A cleaning robot sprays water from a vibrating disc at its end wall. Something has to hold that disc, and lead the mist out without letting drips into the body.

Datum: glass z=0, y=0 on the centre line, x toward the spray; mm.

- Disc: Ø16x0.8, 110 kHz, 1.5 W, centred at x=125.1, z=33.5, facing 20 degrees down toward the glass. The middle Ø11 must stay free on both faces.
- Behind it, a Ø6 wick on z=33.5 presses lightly on the disc.
- Tank seat: a round pocket along x on z=33.5, Ø19.2 at its floor, floor at x=120.8, 4 deep.
- End wall: inner face at about x=130, with an opening Ø13 centred on z=32.
- Two wires, Ø0.6, arrive from +y at x=126.6, z=33.5.
- Always wet, with mild cleaner.
- 60,000 a year.

The disc must vibrate freely and yet be sealed, which calls for something soft. I press the ring in silicone: it grips without damping much, stands water and cleaner, and stretches enough for the disc to be pushed into its groove.

The groove is tilted 20 degrees and holds only the outer 2.5 mm of the disc, so the middle 11 mm is free on both faces. The groove is 15.6 mm across and 0.6 mm wide, 0.4 and 0.2 mm less than the disc, so the silicone squeezes the disc's edge and both its faces. A groove of the disc's own size would have no squeeze, and the spread of the moulding could leave the disc loose and let water past its edge. The outside is 19.6 mm across, 0.4 mm more than the floor of the tank's pocket, and so holds and seals by its own squeeze.

In front the ring becomes a spout that widens from 11 to 12.6 mm at the wall's opening. Its end follows the wall's inner face and stands 0.4 mm beyond it, so the wall presses on it all round. Whatever drips off the disc stays out of the body.

A 1.4 mm hole in the side lets both wires through and is closed with silicone after fitting.

CAD program (CadQuery, mm):

```python
"""Atomiser ring. Holds the disc tilted toward the glass. Its spout seals on the shell, so that what drips runs outside; the leads' hole is closed with silicone."""

import math
import cadquery as cq

WALL = 2.0
LEAD_IN = 0.4
HEIGHT, CROWN_R = 72.0, 1350.0
FLOOR_Z = 17.0  # underside of the chassis
FLOOR_TOP = FLOOR_Z + WALL
FOOT = [(133, 0), (132.6, 15), (131, 29), (126, 42.5), (117.5, 52.6), (107, 60.2), (95, 64.5), (80, 66.1),
        (66, 66.7), (54, 67.1), (42, 67.2), (28, 67.3), (14, 67.3), (0, 67.3)]
TOP = [(127.5, 0), (127.1, 13), (125.7, 26), (122, 37.5), (115, 46.7), (105.5, 53), (94.5, 56.1), (80, 57.3),
       (66, 56.4), (54, 54), (42, 51.2), (28, 49.1), (14, 47.9), (0, 47.5)]
SIDE = [(1.1, 2.1, 4.1, 5.8, 42), (1.2, 2.2, 4.3, 6.1, 42), (1.3, 2.3, 4.5, 6.4, 42), (1.4, 2.5, 4.7, 6.7, 42),
        (1.5, 2.5, 4.7, 6.7, 42), (1.7, 2.9, 5.3, 7.7, 42), (2.0, 3.3, 5.8, 8.7, 42), (2.1, 3.4, 5.9, 9.1, 42),
        (2.2, 3.5, 7.2, 10.7, 41), (2.4, 5.0, 10.6, 13.7, 38.6), (2.6, 8.4, 15.2, 17.6, 37.8),
        (2.6, 14.0, 19.4, 21.1, 39.5), (2.6, 17.6, 21.6, 23.1, 40.6), (2.6, 18.8, 22.3, 23.8, 41)]
SHOULDER_Z, MID_Z, BLEND = 35.0, 53.0, 2.0
COVER_T = 2.4
NOZZLE_X, NOZZLE_Z, NOZZLE_TILT = 120.8, 33.5, 20  # the spray is aimed at the glass, 70 mm beyond the pad
MOUTH_D, MOUTH_Z, MOUTH_SQUEEZE = 12.6, 32.0, 0.4  # the ring's spout, which the shell presses on all round
ATOMISER_X = 125.1
ATOMISER_D = 16.0
ATOMISER_T = 0.8
GROOVE_D, GROOVE_T = ATOMISER_D - 0.4, ATOMISER_T - 0.2  # less than the disc, so that the silicone squeezes it
ATOMISER_EYE = 11.0
SEAT_D = 19.6
LEAD_HOLE_X, LEAD_HOLE_D = 126.6, 1.4


def polar(r, angle):
    return r * math.cos(math.radians(angle)), r * math.sin(math.radians(angle))


def across(origin, way):
    """The plane at origin that looks along way, with its x level."""
    return cq.Plane(origin, cq.Vector(0, 0, 1).cross(cq.Vector(way)), way)


def crown(x):
    return HEIGHT - CROWN_R + math.sqrt(CROWN_R ** 2 - x ** 2)


def all_round(quarter):
    """The stations of a whole outline from those of a quarter."""
    half = list(quarter)
    half += [cq.Vector(-p.x, p.y, p.z) for p in half[-2::-1]]
    return half + [cq.Vector(p.x, -p.y, p.z) for p in half[-2:0:-1]]


def loop(points):
    edge = cq.Edge.makeSpline(points, periodic=True, parameters=list(range(len(points) + 1)))
    return cq.Wire.assembleEdges([edge])


def wall_point(k, inset, z):
    foot = cq.Vector(FOOT[k])
    return foot + (cq.Vector(TOP[k]) - foot).normalized() * inset + cq.Vector(0, 0, z)


NECK = [wall_point(k, row[3], 0).toTuple()[:2] for k, row in enumerate(SIDE)]


def wall_line(k):
    """The side wall at one station, in bands from under the foot to over the neck: skirt, shoulder, floor of the grip, cove, upper wall."""
    *insets, back_z = SIDE[k]
    heights = (SHOULDER_Z, back_z, MID_Z, crown(NECK[k][0]) - COVER_T)
    foot = wall_point(k, 0, FLOOR_TOP)
    shoulder, back, mid, neck = [wall_point(k, inset, z) for inset, z in zip(insets, heights)]
    at = lambda a, b, z: a + (b - a) * ((z - a.z) / (b.z - a.z))
    along = (back - shoulder).normalized() * BLEND
    skirt_top, cove_top = at(foot, shoulder, SHOULDER_Z - BLEND), back + (mid - back).normalized() * BLEND
    bands = [(at(foot, shoulder, FLOOR_Z), skirt_top), (skirt_top, shoulder, shoulder + along), (shoulder + along, back - along),
             (back - along, back, cove_top), (cove_top, mid, at(mid, neck, HEIGHT))]
    return [band if len(band) == 2 else (band[0], (band[0] + band[1] * 2 + band[2]) * 0.25, band[2]) for band in bands], bands


def skin(depth=0.0):
    """The body inside the side wall's outer face, or inside the face that lies depth under it."""
    lines = [wall_line(k) for k in range(len(FOOT))]
    faces, edge = [], None
    for b in range(len(lines[0][0])):
        rings, guides = [[all_round(level) for level in zip(*[line[kind][b] for line in lines])] for kind in (0, 1)]
        sections = []
        for j, ring in enumerate(rings):
            points = []
            for i, p in enumerate(ring):
                rise = guides[min(j + 1, len(rings) - 1)][i] - guides[max(j - 1, 0)][i]
                out = (ring[(i + 1) % len(ring)] - ring[i - 1]).cross(rise).normalized()
                if abs(p.z - FLOOR_Z) < 0.01 or abs(p.z - HEIGHT) < 0.01:
                    out = cq.Vector(out.x, out.y, 0) * (1 / (1 - out.z ** 2))
                points.append(p - out * depth)
            sections.append(loop(points))
        faces.append(cq.Solid.makeLoft(sections).Faces()[0])  # the side, without the ends
        edge = edge or sections[0]
    ends = [cq.Face.makeFromWires(edge), cq.Face.makeFromWires(sections[-1])]
    return cq.Solid.makeSolid(cq.Shell.makeShell([ends[0], *faces, ends[1]]))


def on_groove(side):
    """The plane of the groove's front (1) or back (-1) face, before the disc spreads it."""
    out, down = polar(1, NOZZLE_TILT)
    way = cq.Vector(out, 0, -down)
    return across(cq.Vector(ATOMISER_X, 0, NOZZLE_Z) + way * (side * GROOVE_T / 2), way)


def lead_hole(length=SEAT_D):
    return cq.Workplane(across((LEAD_HOLE_X, 0, NOZZLE_Z), (0, 1, 0))).circle(LEAD_HOLE_D / 2).extrude(length)


r, length = SEAT_D / 2, FOOT[0][0] - NOZZLE_X
nozzle = across((NOZZLE_X, 0, NOZZLE_Z), (1, 0, 0))

# the part of the plug in front of the groove's back face
plug = (
    cq.Workplane(nozzle).circle(r - 1).extrude(length)
    .intersect(cq.Workplane(on_groove(-1)).circle(SEAT_D).extrude(SEAT_D))
)

spout = (
    cq.Workplane(on_groove(1)).circle(ATOMISER_EYE / 2)
    .copyWorkplane(cq.Workplane(across((FOOT[0][0] - WALL + MOUTH_SQUEEZE, 0, MOUTH_Z), (1, 0, 0))))
    .circle(MOUTH_D / 2)
    .loft()
)

groove = cq.Workplane(on_groove(-1)).circle(GROOVE_D / 2).extrude(GROOVE_T)

result = (
    cq.Workplane(nozzle)
    .circle(r).circle(ATOMISER_EYE / 2).extrude(length)
    .faces("<X").edges(cq.selectors.RadiusNthSelector(-1)).chamfer(LEAD_IN)
    .union(plug)
    .intersect(cq.Workplane(obj=skin(WALL - MOUTH_SQUEEZE)))
    .cut(spout)
    .cut(groove)
    .cut(lead_hole())
)
```
